This is the top cover of a robot drive that turns an ablation catheter. A disposable sterile tray is slid and screwed onto it, and whatever drips past the tray must not get into the drive. Distances run forward from the rear end, heights up from the seam with the housing below.

- Seam: outline 112 mm wide, 371 mm long, with a rounded nose.
- Tray: needs a flat top at 22 mm, 76 x 365 mm, and is held by four M4 thumbscrews at 212 and 326 mm, 31.5 mm either side. They are undone after every procedure.
- Two metal wells stand below, centred on 191 and 305 mm, with rims at 18 mm that carry 2 mm of foam. The tray's gear tubs dip into them through openings 41.2 mm wide, from 13.9 mm ahead of each centre to 12.4 mm behind.
- M3 x 40 screws at 64 and 290 mm, 32 mm either side, fix the cover through tabs whose tops lie 11.5 mm below the seam.
- Rear end: open, and butts against the drive's tail cover, which closes it.
- 40 a year.

Liquid decides the shape. The top is one closed skin, pierced only by the two well openings and the four fixing screws. It is 2.5 mm thick, so its underside lies at 19.5 mm and squeezes the 2 mm foam on each well to 1.5 mm. A quarter of squeeze seals without bending the cover.

The thumbscrews are used at every procedure, which would soon wear out threads in plastic. They go into metal M4 inserts, in holes 7.5 mm deep that are closed by a 2 mm floor, so a wet screw can't drip inside.

The M3 screws pass through 11 mm posts that reach down to the tabs. Tightening them loads the posts and not the skin, and their heads lie in counterbores 3.5 mm deep, clear of the tray.

Left dry, the four 3.8 mm screw holes, which run right through, and the butt joints at the seam and the rear end would let liquid into the drive. So each M3 head is bedded in neutral-cure silicone sealant, which doesn't corrode the electronics, and a 2 mm bead of it is laid along the outer edge of both joints before they are closed. What squeezes out is smoothed into the joint, and wiped off the top, where the tray has to lie flat. Whoever opens the drive later must cut the beads, and seal joints and heads afresh.

From the seam the sides slope inward to the flat top. With this many posts and blind bosses at 40 a year, I print it in PA12, then fill and paint it.

The model, in CadQuery:

```python
"""Catheter deck. x = 0 is the rear end, and forward is -x; z = 0 is the catheter's axis, 50 above the seam."""

from math import sqrt
import cadquery as cq

PRINT_HOLE, PRINT_SPOT = {3: 3.8, 4: 5}, 6.6  # screw holes and M3 counterbores in the sintered covers
RINGS = (((-253, -1), (-19, -1)), ((-305, 1), (-191, 1)))  # another drive's two wells, then this one's: x of each centre, and the way the tray (cassette) slides home, 1 being rearward
BED_Z = (-73, -65)
COVER_WALL = 2.5
DECK_Z = -28
MODULE = 1
PINION_TEETH = 34
CRADLE_HALF = 9.6
TUB_R = MODULE * (PINION_TEETH / 2 + 1.6)
TUB_WALL = 1.5
CASSETTE_SCREW = (-21, 31.5)
CASSETTE_SLIDE = 4
COUPLING_HEAD = (7.9, 12.1)
WELL_X = (-CRADLE_HALF - CASSETTE_SLIDE - 0.3, COUPLING_HEAD[1] + 0.3)
WELL_Y = TUB_R + TUB_WALL + 0.5
PEDESTAL_TOP = -32
BAND_ROWS = [(-108, 54, -362, 0, 44), (-97, 59, -374, 0, 48), (-79, 60, -378, 0, 49), (-61, 59, -376, 0, 48), (-50, 56, -371, 0, 46)]  # z, half width, nose, rear, corner
DECK_ROWS = [BAND_ROWS[-1], (-31, 42, -368, 0, 34), (DECK_Z, 38, -365, 0, 30)]
DECK_SCREWS = [(x, y) for x in (-290, -64) for y in (-32, 32)]
TAB_T = 3.5


def boss(start, end, d, centres):
    return cq.Workplane("XY", origin=(0, 0, start)).pushPoints(centres).circle(d / 2).extrude(end - start)


def cassette_screws(rings):
    return [(x + CASSETTE_SCREW[0], side * CASSETTE_SCREW[1]) for x, _ in rings for side in (-1, 1)]


def plan(z, half, nose, rear, r):
    """A plan view with a rounded nose."""
    bulge = r * (1 - sqrt(0.5))
    return (
        cq.Workplane("XY", origin=(0, 0, z))
        .moveTo(rear, -half)
        .lineTo(rear, half)
        .lineTo(nose + r, half)
        .threePointArc((nose + bulge, half - bulge), (nose, half - r))
        .lineTo(nose, r - half)
        .threePointArc((nose + bulge, bulge - half), (nose + r, -half))
        .close()
        .val()
    )


def hull(rows, ruled=False):
    """A body through plan views with a rounded nose."""
    return cq.Workplane(obj=cq.Solid.makeLoft([plan(*row) for row in rows], ruled))


def inside(rows, wall, shifts):
    """The rows of the room in a hull, each moved up by its shift; it runs out at the rear."""
    return [(z + shift, half - wall, nose + wall, rear + 1, r - wall) for (z, half, nose, rear, r), shift in zip(rows, shifts)]


rings = RINGS[1]

wells = (
    cq.Workplane("XY", origin=(0, 0, PEDESTAL_TOP))
    .pushPoints([(x + side * sum(WELL_X) / 2, 0) for x, side in rings])
    .rect(WELL_X[1] - WELL_X[0], 2 * WELL_Y)
    .extrude(DECK_Z - PEDESTAL_TOP)
    .edges("|Z")
    .fillet(4.2)
)

result = (
    hull(DECK_ROWS, ruled=True)
    .cut(hull(inside(DECK_ROWS[:2], COVER_WALL + 0.7, (-0.5, 0.5)), ruled=True))
    .union(boss(BED_Z[1] + TAB_T, DECK_Z - 1, 11, DECK_SCREWS))
    .cut(boss(BED_Z[1], DECK_Z, PRINT_HOLE[3], DECK_SCREWS))
    .cut(boss(DECK_Z - 3.5, DECK_Z, PRINT_SPOT, DECK_SCREWS))  # the heads are bedded in silicone sealant
    .union(boss(DECK_Z - 9.5, DECK_Z - 1, 10, cassette_screws(rings)))
    .cut(boss(DECK_Z - 7.5, DECK_Z, 5, cassette_screws(rings)))  # blind, for inserts
    .cut(wells)
)
```
